Four of these hold a motor together, each clamping a 12 mm iron lug and a 140 mm aluminium frame to an iron shield, on a 62 mm radius round the motor's axis. From its seat on the lug it passes through 5.5 mm holes to an M5 thread that starts 152 mm down and is 9.2 mm deep; above the seat, a brake housing stands at 57 mm radius, a rubber band at 58.5 mm radius begins 5.5 mm up, and a guard surrounds everything at 70.5 mm. The worst pull is 200 N along the axis, on a lever 150 mm away from it, the motor may warm by an assumed 60 K, and dust and splashes reach the bolts; a year's output takes 20,000.

The lever pull loads one bolt with at most 200 x 150 / (2 x 62) + 200 / 4 = 292 N, or about 20 MPa in an M5 thread. Over 60 K the aluminium grows about 0.08 mm more than the steel, which can add 0.08 / 152 x 205,000 = 108 MPa in the shank and 121 MPa in the thread. I therefore use a boron bolt steel, hardened to class 8.8. Bare, it would rust in the splashes, so the finished bolt is zinc plated.

At 20,000 a year the bolt is headed cold from wire and its thread is rolled. The 4.5 mm shank is close to the pitch diameter of M5, so the thread rolls up from it directly. The length of 160 mm puts 8 mm of thread into the iron.

The head is 8.5 mm across and 5 mm high, so it clears the brake housing by 0.75 mm and ends 0.5 mm below the band. It has a 4 mm hexagon socket, as a spanner socket has no room beside the housing.

The model, in CadQuery:

```python
"""Tie bolt."""

import math

import cadquery as cq

TIE_LENGTH = 160
TIE_THREAD = 14
TIE_SHANK = 4.5

r, tip = TIE_SHANK / 2, -TIE_LENGTH

bolt = (
    cq.Workplane("XZ")
    .moveTo(0, tip)
    .lineTo(2.5, tip)
    .lineTo(2.5, tip + TIE_THREAD)
    .lineTo(r, tip + TIE_THREAD)
    .lineTo(r, -0.25)
    .tangentArcPoint((r + 0.25, 0), relative=False)
    .lineTo(4.25, 0)
    .lineTo(4.25, 5 - 0.4)
    .tangentArcPoint((4.25 - 0.4, 5), relative=False)
    .lineTo(0, 5)
    .close()
    .revolve(360, (0, 0, 0), (0, 1, 0))
)
socket = (
    cq.Workplane("XY", origin=(0, 0, 5))
    .polygon(6, 2 * 2 / math.cos(math.pi / 6))
    .extrude(-2.8)
)

result = bolt.cut(socket)
```
